Guide for the copper-graphite brush that carries 120 A from a slowly turning welding table. Depths are measured from the table's flat back.

- Guide a brush 32 mm wide, 25 mm thick and 60 mm long, its long edges chamfered 1.5 mm, square to the table, as it wears. The table turns both ways at up to 5 rpm.
- Keep the brush's middle 14.8 mm from the face of an insulating panel, and stay within 31 mm of that face, inside the table's rim.
- Fix to the panel by two M4 screws, 73 and 91 mm deep.
- Support a spring of 18 mm diameter that pushes with 20 N. Its end seat rests 113 mm deep and has a 6 mm peg.
- Leave the first 15 mm free for clamp nuts, and let four thick leads out at the brush's lower end.
- Spatter and dust, indoors.
- 1,000 a year from a sheet-metal shop.

Brush guide, panel mount and spring seat can all be folded from one blank, so the holder is 2 mm DC01 sheet, laser-cut, bent round a mandrel and zinc-plated.

The sleeve is 32.6 x 25.6 mm inside, which gives the brush 0.3 mm on every side to slide. It is 35 mm long and guides more than half of a new brush. It starts 22 mm below the table, 7 mm beyond the space kept for clamp nuts. The last wall folds over the edge of the opposite one and needs no weld.

Below the sleeve only a 22 mm wide tail continues. The sides stay open there for the four leads. Its end turns up as a foot, with a 6.3 mm hole for the spring seat's peg. The spring's 20 N acts 13.8 mm from the tail's middle, which makes about 24 MPa at the lower screw hole.

Outside, the sleeve is 29.6 mm deep and stays within the table's rim.

CAD program (build123d, mm):

```python
"""Brush holder. A folded sleeve with a tail that ends in the spring's seat.

z = 0 is the panel's face. y runs toward the table, whose flat back lies at y = 127: depth = 127 - y.
"""

from build123d import *

BRUSH_W = 32
BRUSH_T = 25
HOLDER_T, HOLDER_Z, HOLDER_TOP, HOLDER_H, HOLDER_TAIL, HOLDER_PLAY, HOLDER_HOLES = 2, 12, 105, 35, 22, 0.3, (36, 54)
CUT = Mode.SUBTRACT
X, Y, Z = Vector(1, 0, 0), Vector(0, 1, 0), Vector(0, 0, 1)


def at(x, y, z, way):
    """A place whose z axis points this way."""
    return Plane((x, y, z), x_dir=Y if way.X else X, z_dir=way).location


def flange(root, out, up, width, reach, t):
    """A square bend of inner radius t that starts at root on the outer skin, and its leg."""
    with BuildPart() as p:
        with BuildSketch(Plane(root, x_dir=out, z_dir=out.cross(up))):
            with Locations((0, 2 * t)):
                Circle(2 * t)
                Circle(t, mode=CUT)
            Rectangle(2 * t, 2 * t, align=Align.MIN, mode=Mode.INTERSECT)
            with Locations((t, 2 * t)):
                Rectangle(t, reach - 2 * t, align=Align.MIN)
        extrude(amount=width / 2, both=True)
    return p.part


t, bend = HOLDER_T, 2 * HOLDER_T
wide, deep = (size + 2 * (t + HOLDER_PLAY) for size in (BRUSH_W, BRUSH_T))
middle = HOLDER_TOP - HOLDER_H / 2
with BuildPart() as p:
    with BuildSketch():
        with Locations((0, middle)):
            Rectangle(wide - 2 * bend, HOLDER_H)
        with Locations((0, HOLDER_Z + bend)):
            Rectangle(HOLDER_TAIL, middle - HOLDER_Z, align=(Align.CENTER, Align.MIN))
        with Locations([(0, y) for y in HOLDER_HOLES]):
            Circle(2.25, mode=CUT)
    extrude(amount=t)
    add(flange((wide / 2 - bend, middle, 0), X, Z, HOLDER_H, deep - t - 0.3, t))
    add(flange((bend - wide / 2, middle, 0), -X, Z, HOLDER_H, deep - bend, t))
    add(flange((-wide / 2, middle, deep - bend), Z, X, HOLDER_H, wide, t))
    add(flange((0, HOLDER_Z + bend, 0), -Y, Z, HOLDER_TAIL, deep - bend, t))
    with Locations(at(0, HOLDER_Z, deep / 2, Y)):
        Hole(3.15, t)

result = p.part
```
